The far side of our bench chiller's case is a separate panel, taken off to service the fan while the rest of the case stays on. The fan blows at least 165 m³/h out through it, with its blades close behind.

Positions in mm: x back from the case front, y from the middle towards this side, z up from the bench. The case's outer face is at y 100, its rear at x 260. The top's folded edge ends at z 324, and a bezel slopes back at 40° above z 278 at the front.

- Fan: 122 bore, centre x 102, z 160. The foam ring on it reaches y 99.5 when free and must be squeezed squarely.
- Inner frames, M3 threads, x/z: 14/128, 48/307, 139.5/307, 248/67, 248/307.
- Base, underside z 9.5, M4 threads, x/y: 12/89, 117/89, 222/89. Lifting load: 150 N at most.

The whole unit must stay under 10 kg. Yearly need: 1,500.

Because the foam ring must be squeezed squarely, the panel goes on straight from the side. It is flat, with one fold: a 19 mm lip that slides under the base. Its inner face, at y 98.5, squeezes the foam by 1 mm.

It is laser-cut from 1.5 mm 5052 aluminium, bent and powder coated. About 0.077 m² weighs 0.3 kg, against 0.6 kg in 1 mm steel.

- **Air outlet.** There are 32 slots of 55.5 × 5 mm in front of the fan. They open 272 / (62 × 7.95) = 55% of the area, and 5 mm keeps fingers off the blades.
- **Two columns.** A 6.5 mm bar runs up the middle. Without it, the 2.95 mm webs between slots would span about 117 mm and bend easily.
- **Screws.** Five countersunk M3 holes keep the heads flush. Three 4.8 mm holes in the lip share at most 150 N, or 50 N each.
- **Top edge.** It stops at z 323.7, 0.3 mm below the top's fold, so the panel comes off without loosening the top.

The model, in build123d:

```python
"""Cover side."""

from functools import cache
from math import radians, tan
from build123d import *

REAR, FAR, UP = Vector(1, 0, 0), Vector(0, 1, 0), Vector(0, 0, 1)
FRONT, NEAR, DOWN = -REAR, -FAR, -UP
CUT, BOTH = Mode.SUBTRACT, (-1, 1)
T, BEND_R, RELIEF, PLAY, CASE_PLAY = 1.5, 1.5, 4, 0.2, 0.3
FLANGE = 18
M3_HOLE, M4_HOLE, M5_HOLE, CSK_D = 3.6, 4.8, 5.8, 6.3  # countersink to ISO 15065
M3_CLINCH = 4.2
DEPTH, HALF, BOTTOM, TOP = 260, 100, 8, 343
SLOPE, SLOPE_X, KNEE_Z = radians(40), 67, 278
LIP = 19
SEAM_Z, SEAM_SCREW_Z = 324, 331  # the brake can't fold so deep a U, so the far side is a screwed panel
CEILING = TOP - T
TRIM_HOLES, TRIM_D = [(18, 200), (18, 210.5)], 3
CORE_X, DUCT_HALF, OPENING_Z = 102, 67, (36, 282.5)
GRILLE_DEEP = 14
SLOT_L = 55.5
SLOT_W = 5
SLOT_PITCH = 7.95
SLOT_COLUMNS = 62
EAR_W, THUMB_Z, JOGGLE_Z = 18, 296.5, (283, 289)
SHELF_Z = 38
DECK_Z = 282
CORE_Z = (SHELF_Z + DECK_Z) / 2
HANDLE_X = 139
HANDLE_SCREW_Y = 59
CAP_X = 213
CAP_Y = 60
CAP_D = 42
TANK_BOSSES = [(23 * i, 20 * j) for i in BOTH for j in BOTH]
COUPLING_X = (200, 235)
COUPLING_Z = 42.5
BLOCK_SCREW = 10.5
SWITCH_AT, SWITCH_BODY = (197, 95.5), (28, 33)
INLET_AT = (232, 95.5)
INLET_BODY = (20, 28)
INLET_SCREWS = 40
SERIAL_AT = (232, 158.5)
JACK_SCREWS = 25


def seats(way, points):
    """Places on a face that looks this way."""
    return [Plane(tuple(p), z_dir=way).location for p in points]


def side(x, z):
    """A place on the near side, opposite this panel, upright."""
    return Plane((x, -HALF, z), REAR, NEAR).location


def on_side(s, *points):
    return seats(FAR * s, [(x, HALF * s, z) for x, z in points])


def on_both_sides(*points):
    return on_side(-1, *points) + on_side(1, *points)


FRAME_SCREWS, DECK_SCREWS, PANEL_SCREWS = on_both_sides((48, 307), (14, 128)), on_both_sides((139.5, 307)), on_both_sides((248, 307), (248, 67))
SEAM_SCREWS = on_side(1, *((x, SEAM_SCREW_Z) for x in (95, 139.5, 248)))
TOP_SCREWS = seats(UP, [(78, 0, TOP), (251, 0, TOP)])
LIP_SCREWS = seats(DOWN, [(x, 89 * s, BOTTOM) for s in BOTH for x in (12, 117, 222)])
TANK_SCREWS = seats(UP, [(CAP_X + x, CAP_Y + y, TOP) for x, y in TANK_BOSSES])
COUPLINGS = [side(x, COUPLING_Z) for x in COUPLING_X]
BLOCK_HOLES = [(BLOCK_SCREW * s, -BLOCK_SCREW * s) for s in BOTH]
BLOCK_SCREWS = [p * Pos(hole) for p in COUPLINGS for hole in BLOCK_HOLES]
INLET = side(*INLET_AT)
SERIAL = side(*SERIAL_AT)
THUMB = side(CORE_X, THUMB_Z)
INLET_SEATS = [INLET * Pos(0, s * INLET_SCREWS / 2) for s in BOTH]
JACK_SEATS = [SERIAL * Pos(0, s * JACK_SCREWS / 2) for s in BOTH]
HANDLE_SCREWS = seats(DOWN, [(HANDLE_X, HANDLE_SCREW_Y * s, CEILING) for s in BOTH])


def bent(section, middle_line, width, thickness=T, radius=BEND_R):
    """Adds a strip of sheet, bent along its middle line."""
    with BuildSketch(section) as strip:
        with BuildLine():
            FilletPolyline(middle_line, radius=radius + thickness / 2)
        trace(line_width=thickness)
    extrude(strip.sketch, width / 2, both=True)


def flange(corner, out, up, width, height=FLANGE):
    """Folds a flange between two reliefs; corner is the middle of its outer edge."""
    section = Plane(tuple(corner), out, out.cross(up))
    with Locations(section.location * Pos(0, T / 2)):
        Box(2 * RELIEF, T, width + 2 * RELIEF, mode=CUT)
    bent(section, [(-RELIEF, T / 2), (-T / 2, T / 2), (-T / 2, height)], width)


def block(x, y, z, mode=Mode.ADD):
    """A box between limits."""
    with Locations((min(x), min(y), min(z))):
        Box(*(abs(b - a) for a, b in (x, y, z)), align=Align.MIN, mode=mode)


def holes(places, d, depth=3 * T):
    with Locations(*places):
        Hole(d / 2, depth)


def countersinks(places):
    with Locations(*places):
        CounterSinkHole(M3_HOLE / 2, CSK_D / 2, 2 * T, 90)


@cache
def case_room(margin=1):
    """All that lies behind the cover's front edge."""
    brow = KNEE_Z + SLOPE_X * tan(SLOPE)
    with BuildPart() as room:
        with BuildSketch(Plane.XZ):
            Polygon((0, -margin), (DEPTH, -margin), (DEPTH, TOP + margin), (SLOPE_X, TOP + margin), (SLOPE_X, brow), (0, KNEE_Z), align=None)
        extrude(amount=HALF + margin, both=True)
    return room.part


@cache
def cover_shell():
    y, low, high = HALF - T / 2, BOTTOM + T / 2, TOP - T / 2
    with BuildPart() as shell:
        bent(Plane.YZ.offset(DEPTH / 2), [(LIP - HALF, low), (-y, low), (-y, high), (y, high), (y, low), (HALF - LIP, low)], DEPTH)
        add(case_room(), mode=Mode.INTERSECT)
        block((CORE_X - DUCT_HALF, CORE_X + DUCT_HALF), (-HALF, T - HALF), OPENING_Z, CUT)
        block((CORE_X - EAR_W / 2 - 1, CORE_X + EAR_W / 2 + 1), (-HALF, T - HALF), (OPENING_Z[1], JOGGLE_Z[1] + 0.5), CUT)
        for s in BOTH:  # the returns end in bend reliefs
            flange((CORE_X + s * DUCT_HALF, -HALF, sum(OPENING_Z) / 2), FRONT * s, FAR, OPENING_Z[1] - OPENING_Z[0] - 2 * RELIEF, GRILLE_DEEP)
        with BuildSketch(Plane(side(0, 0))):
            for at, (w, h), r in ((SWITCH_AT, SWITCH_BODY, 0.4), (INLET_AT, INLET_BODY, 3), (SERIAL_AT, (11, 18), 2.5)):
                with Locations(at):
                    RectangleRounded(w + 2 * PLAY, h + 2 * PLAY, r)
            with Locations(*TRIM_HOLES):
                Circle(TRIM_D / 2)
        extrude(amount=-T, mode=CUT)
        with BuildSketch(Plane((CORE_X, HALF, CORE_Z), REAR, NEAR)):  # air outlet
            with GridLocations(SLOT_COLUMNS, SLOT_PITCH, 2, 16):
                SlotOverall(SLOT_L, SLOT_W)
        extrude(amount=T, mode=CUT)
        countersinks(FRAME_SCREWS + DECK_SCREWS + PANEL_SCREWS + SEAM_SCREWS + TOP_SCREWS + TANK_SCREWS + BLOCK_SCREWS)
        holes([*LIP_SCREWS, THUMB], M4_HOLE)
        holes(HANDLE_SCREWS, M5_HOLE)
        holes(INLET_SEATS, M3_CLINCH)
        holes(JACK_SEATS, 3.2)
        holes(COUPLINGS, 15)
        holes([(CAP_X, CAP_Y, TOP)], CAP_D + 1)
    return shell.part


result = split(split(cover_shell(), Plane.XZ, Keep.BOTTOM), Plane.XY.offset(SEAM_Z - CASE_PLAY), Keep.BOTTOM)
```
